Three gearmotors turn a boring head through one external ring gear, and each needs a gear on its shaft. The steel ring gear has 168 teeth, module 3, 20°, cut 0.3 mm thin, and is 20 mm wide; the shaft's axis is 294 mm from its centre. The shaft is 20 mm in diameter with a 6 × 6 × 18 key. Its seat is 21.5 mm long, from a 26 mm shoulder 1 mm behind the ring gear to an M8 end screw with a 32 mm washer. At the peak a shaft gives 44 Nm, at up to 30 rpm. An aluminium plate sets the centre distance; it is fitted at 20 °C and cools to −55 °C. Six are needed each year.

The centre distance gives the tooth count: 2 × 294 / 3 − 168 = 28, on a pitch diameter of 84 mm. At the peak the teeth push with 44 / 0.042 = 1,050 N. Over the ring's 20 mm that bends them with about 1,050 / (20 × 3 × 0.35) = 50 MPa, which 42CrMo4 carries easily.

The cold decides the tooth thickness. The plate shrinks more than the steel gears, and draws the centres together by 294 × 11.5 × 10⁻⁶ × 75 = 0.25 mm. That takes about 0.18 mm of backlash. I cut these teeth 0.3 mm thin as well, for 0.6 mm in all, so the mesh can't bind.

The gear is 22 mm wide. It overlaps the ring by 1 mm on each side, and stands 0.5 mm past the shaft's end, so the washer clamps the gear and not the shaft. Bore and keyway are finished first, then the teeth are hobbed.

The model, in build123d:

```python
"""Roll pinion."""

import math
from build123d import *

KEYS = {15: (5, 5, 3), 20: (6, 6, 3.5), 25: (8, 7, 4), 32: (10, 8, 5), 40: (12, 8, 5)}  # DIN 6885: width, height, depth in the shaft
RING_GEAR_T = 20
ROLL_MODULE = 3
ROLL_TEETH = 28
ROLL_BACKLASH = 0.6
ROLL_SHAFT_D = 20
BACKLASH = 0.2
BELOW = (Align.CENTER, Align.CENTER, Align.MAX)


def bore(places, d, depth, above=0):
    with Locations(*[place * Pos(0, 0, above) for place in places]):
        Cylinder(d / 2, depth + above, align=BELOW, mode=Mode.SUBTRACT)


def keyway_top(d):
    return d / 2 - KEYS[d][2] + KEYS[d][1] + 0.3


def keyway(d, z0, z1):
    with Locations((0, 0, z0)):
        Box(keyway_top(d), KEYS[d][0], z1 - z0, align=(Align.MIN, Align.CENTER, Align.MIN), mode=Mode.SUBTRACT)


def teeth(module, count, z=0, backlash=BACKLASH):
    """Involute spur teeth, 20 degrees, the first on +x."""
    pitch = module * count / 2
    base, root, tip = pitch * math.cos(math.radians(20)), pitch - 1.25 * module, pitch + module
    involute = lambda r: math.tan(a := math.acos(min(base / r, 1))) - a
    half = lambda r: (math.pi * module / 2 - backlash / 2) / (2 * pitch) + involute(pitch) - involute(r)
    point = lambda r, angle: (r * math.cos(angle), r * math.sin(angle), z)
    low, edges = max(root, base), []
    for k in range(count):
        mid, following = 2 * math.pi * k / count, 2 * math.pi * (k + 1) / count
        for side in (-1, 1):
            edges.append(Edge.make_three_point_arc(*[point(r, mid + side * half(r)) for r in (low, (low + tip) / 2, tip)]))
            if low > root:
                edges.append(Edge.make_line(point(root, mid + side * half(low)), point(low, mid + side * half(low))))
        edges.append(Edge.make_line(point(tip, mid - half(tip)), point(tip, mid + half(tip))))
        edges.append(Edge.make_line(point(root, mid + half(low)), point(root, following - half(low))))
    return Face(Wire(edges))


ROLL_PINION_W = RING_GEAR_T + 2

with BuildPart() as gear:
    extrude(teeth(ROLL_MODULE, ROLL_TEETH, backlash=ROLL_BACKLASH), ROLL_PINION_W, dir=(0, 0, 1))
    bore([Pos(0, 0, ROLL_PINION_W)], ROLL_SHAFT_D, ROLL_PINION_W)
    keyway(ROLL_SHAFT_D, 0, ROLL_PINION_W)

result = gear.part
```
